A remote camera head stands on a tripod plate, or hangs from a jib, by this part.

- The plate is flat, with four 1/4 inch bolts on a 76.2 mm circle, at 0, 90, 180 and 270°. Some plates have 6-32 screws instead, on the same circle but turned by 45°.
- On the other side stands a square column, 38.1 mm across and centred, with the middles of its sides facing the bolts.
- Inside the column sits a block with four 6-32 threads on a 23 mm circle, in line with the bolts, and a 12.7 mm cable hole in its middle. The cable way must go on through.
- Nothing may stand out toward the plate.
- Loads: 36 N of weight either way, about 5 N m of tipping and 4.9 N m of twist.
- Dry use, indoors and out. 500 a year.

A flat disc does the whole job, so I mill it from 6061-T6 plate, tumble it and anodise it black. It is 90 mm across and 4 mm thick. That leaves 45 − 38.1 − 3.25 = 3.65 mm of metal outside the 6.5 mm bolt holes. Four 3.7 mm holes lie between them for plates with 6-32 screws.

The column's block is held by four flat-head screws, sunk from the underside so that the foot sits flat on its plate. Their 82° seats are 2.4 mm deep, which leaves 1.6 mm of straight hole under each head. At 4.9 N m each of these screws carries 4.9 / (4 × 0.0115) = 107 N sideways.

The central 12.7 mm hole continues the cable way. Its edge stays 1.2 mm from the screw seats. Both rims of the disc have a 0.3 mm chamfer.

The part in CadQuery (millimetres):

```python
"""Foot."""

import cadquery as cq

IN = 25.4
EDGE = 0.3  # broken edges
CLEAR_D = 3.7
SINK_D = 7.9
SINK_ANGLE = 82
WIRE_HOLE_D = IN / 2
FOOT_D, FOOT_T = 90, 4
MOUNT_PCD, MOUNT_D = 3 * IN, 6.5  # for 1/4 inch bolts; 6-32 holes lie between them
FOOT_SCREW_PCD = 23

foot = (
    cq.Workplane("XY")
    .circle(FOOT_D / 2)
    .extrude(FOOT_T)
    .edges("%CIRCLE")
    .chamfer(EDGE)
    .faces(">Z")
    .workplane(origin=(0, 0, 0))
    .hole(WIRE_HOLE_D)
    .faces(">Z")
    .workplane(origin=(0, 0, 0))
    .polarArray(MOUNT_PCD / 2, 0, 360, 4)
    .hole(MOUNT_D)
    .faces(">Z")
    .workplane(origin=(0, 0, 0))
    .polarArray(MOUNT_PCD / 2, 45, 360, 4)
    .hole(CLEAR_D)
    .faces("<Z")
    .workplane(origin=(0, 0, 0))
    .polarArray(FOOT_SCREW_PCD / 2, 0, 360, 4)
    .cskHole(CLEAR_D, SINK_D, SINK_ANGLE)
)

result = foot
```
